A screw support has two bearings in a 28 mm bore, and this piece keeps their outer rings in place. Depths count from the housing's front face.

The outer rings, 22.9 mm inside, end 2 mm below that face, or up to 2.5 mm with a narrow pair. The housing has M4 threads on a 25 mm square, 10 mm deep. The piece also holds a 22 × 3 mm shaft seal, whose lip runs on a 16 mm sleeve.

In front, an 18 mm collar turns with the shaft from 4 mm out, and a 23 mm nut from 7 mm out. Neither may touch.

The shaft pushes the rings outward with 785 N in use and 2,545 N in a stall. Some dust gets in. Quantity: 1,200 a year.

The cap must press on the rings and nothing else. Its spigot is 2.8 mm long for rings 2 mm deep, so the flange stands 0.8 mm off the housing, and still 0.3 mm with the narrowest pair.

Four M4 screws at about 1 kN each clamp more than the 2,545 N of a stall. They bend the flange around the spigot: 1,000 × 3.7 N mm on a strip about 20 mm wide and 3 mm thick gives some 120 MPa. Aluminium 6061-T6 bears that, so 3 mm is enough, and the front face ends 3.8 mm out, just short of the collar.

It is milled from flat bar, 34 mm square. The spigot and the 22 mm seal seat are cut in one set-up to run true. The seat is 4 mm deep, and a 19 mm hole lets the sleeve through.

The part in FreeCAD (millimetres):

```python
"""Bearing cap. The flange stands on z = 0; the spigot below it clamps the outer rings and holds the seal.
Fitted, z = 0 lies 0.8 in front of the housing's front face, and z points out of the housing."""

import FreeCAD as App
import Part
from FreeCAD import Vector

EDGE = 0.4  # broken edges
LEAD_IN = 0.5  # mouths of bores and ends of shafts
FIT = 0.02  # play of a sliding fit, interference of a pressed one
CLEAR = {3: 3.4, 4: 4.5, 5: 5.5}
BEARING_D = 28
BEARING_W = 8
SEAL_D = 22
SEAL_SEAT = 4
LIP_D = 19
CAP_W = 34
CAP_T = 3
CAP_CORNER = 4
CAP_SCREWS = 25
BEARING_SEAT, CAP_GAP = 18, 0.8  # the cap bears on the outer rings alone: with a matched pair 0.5 under size it is still 0.3 off the block
SPIGOT_L = BEARING_SEAT - 2 * BEARING_W + CAP_GAP


def both(x, *rest):
    """A place on the left and its twin on the right."""
    return [(-x, *rest), (x, *rest)]


def square(side):
    return [place for up in (-1, 1) for place in both(side / 2, up * side / 2)]


def turned(corners):
    """A solid of revolution about z, from (radius, z) corners."""
    points = [Vector(r, 0, z) for r, z in corners]
    face = Part.Face(Part.makePolygon(points + points[:1]))
    return face.revolve(Vector(0, 0, 0), Vector(0, 0, 1), 360)


def bored(*steps, lead=LEAD_IN):
    """The room of a hole below z = 0: (diameter, depth) steps under a chamfered mouth."""
    corners, z = [(0, 0), (steps[0][0] / 2 + lead, 0)], lead
    for d, depth in steps:
        corners += [(d / 2, -z), (d / 2, -depth)]
        z = depth
    return turned(corners + [(0, -z)])


flange = Part.makeBox(CAP_W, CAP_W, CAP_T, Vector(-CAP_W / 2, -CAP_W / 2, 0))
flange = flange.makeFillet(CAP_CORNER, [e for e in flange.Edges if e.BoundBox.ZLength > CAP_T / 2])

spigot = Part.makeCylinder((BEARING_D - FIT) / 2, SPIGOT_L, Vector(0, 0, -SPIGOT_L))
spigot = spigot.makeChamfer(EDGE, [e for e in spigot.Edges if e.CenterOfMass.z < -SPIGOT_L + 0.01])

bore = bored((SEAL_D, SEAL_SEAT), (LIP_D, SPIGOT_L + CAP_T))
bore = bore.rotated(Vector(0, 0, 0), Vector(1, 0, 0), 180).translated(Vector(0, 0, -SPIGOT_L))
screws = [Part.makeCylinder(CLEAR[4] / 2, CAP_T, Vector(x, y, 0)) for x, y in square(CAP_SCREWS)]

result = flange.fuse(spigot).removeSplitter().cut([bore] + screws).removeSplitter()
Part.show(result)
```
